Where a flat three-core lead enters a micro servo, something must close the gap against dust and keep a tug on the lead away from the solder joints. Datum: middle of the lead at the outer face of the end wall.

- Lead: PVC, three cores of 1.25 mm side by side, 3.75 mm wide.
- Notch in the wall: 5.0 wide and 2.5 high, centred on the lead. It is split across its height between two housing parts that close on it.
- Wall 1.4 mm thick. Behind it the floor lies 1.6 mm below the datum; above there is free room.
- Pull on the lead: 10 N.
- The lead is bent to and fro where it leaves.
- The servo's body passes a frame opening only 0.3 mm longer than itself, so whatever stands outside must be short and give way.
- -10 to +50 C, 30,000 a year.

A soft part that grips both lead and wall does all three jobs. It is TPE moulded straight onto the lead, in a grade that bonds to PVC, so the lead cannot slide in it.

The neck is 2.75 high in a 2.5 notch; closing the housing squeezes it by 0.25 and shuts out dust. It is 1.45 long, just over the wall's thickness. Behind the wall a bead 0.9 thick takes the pull. It stands 1.0 above the notch but only 0.3 below it, since the floor is near. Ten newtons on 5 x 1.3 mm is 1.5 MPa, which needs a pull test.

Outside, a flange 0.8 thick covers the notch's edges. A nose 1.8 long tapers from 5.2 x 3.1 to 4.7 x 2.5, so the lead does not kink at one line. Together they stand out 2.6 mm and bend as the servo is tilted into its frame.

The part in CadQuery (millimetres):

```python
"""Strain relief. Moulded onto the lead, to whose PVC it bonds. Along x, with the case's end face at x = 0 and the lead's middle on the axis."""

import cadquery as cq

CORE_D = 1.25
NECK_W, NECK_H, SQUEEZE = 5.0, 2.5, 0.25            # the notch takes 0.25 off the rubber's height
FLANGE_W, FLANGE_H, FLANGE_T, RELIEF_R = 5.7, 3.6, 0.8, 0.4
NOSE_L, NOSE_ROOT, NOSE_TIP = 1.8, (5.2, 3.1), (4.7, 2.5)
NECK_L, BEAD_Z, BEAD_T = 1.45, (-1.55, 2.25), 0.9

flange = cq.Sketch().rect(FLANGE_W, FLANGE_H).vertices().fillet(RELIEF_R)
nose_root = cq.Sketch().rect(*NOSE_ROOT).vertices().fillet(RELIEF_R)
nose_tip = cq.Sketch().rect(*NOSE_TIP).vertices().fillet(RELIEF_R)

relief = cq.Workplane("YZ").placeSketch(flange).extrude(-FLANGE_T)
nose = (
    cq.Workplane("YZ", origin=(-FLANGE_T - NOSE_L, 0, 0))
    .placeSketch(nose_tip, nose_root.moved(cq.Location(cq.Vector(0, 0, NOSE_L))))
    .loft()
)
relief = relief.union(nose)

# Neck in the case's notch, and a bead behind the wall that takes the pull
neck = cq.Workplane("YZ").rect(NECK_W, NECK_H + SQUEEZE).extrude(NECK_L)
bead = (
    cq.Workplane("YZ", origin=(NECK_L, 0, 0))
    .center(0, sum(BEAD_Z) / 2)
    .rect(NECK_W, BEAD_Z[1] - BEAD_Z[0])
    .extrude(BEAD_T)
)
lead = (
    cq.Workplane("YZ", origin=(-FLANGE_T - NOSE_L, 0, 0))
    .slot2D(3 * CORE_D, CORE_D)
    .extrude(FLANGE_T + NOSE_L + NECK_L + BEAD_T)
)

result = relief.union(neck).union(bead).cut(lead)
```
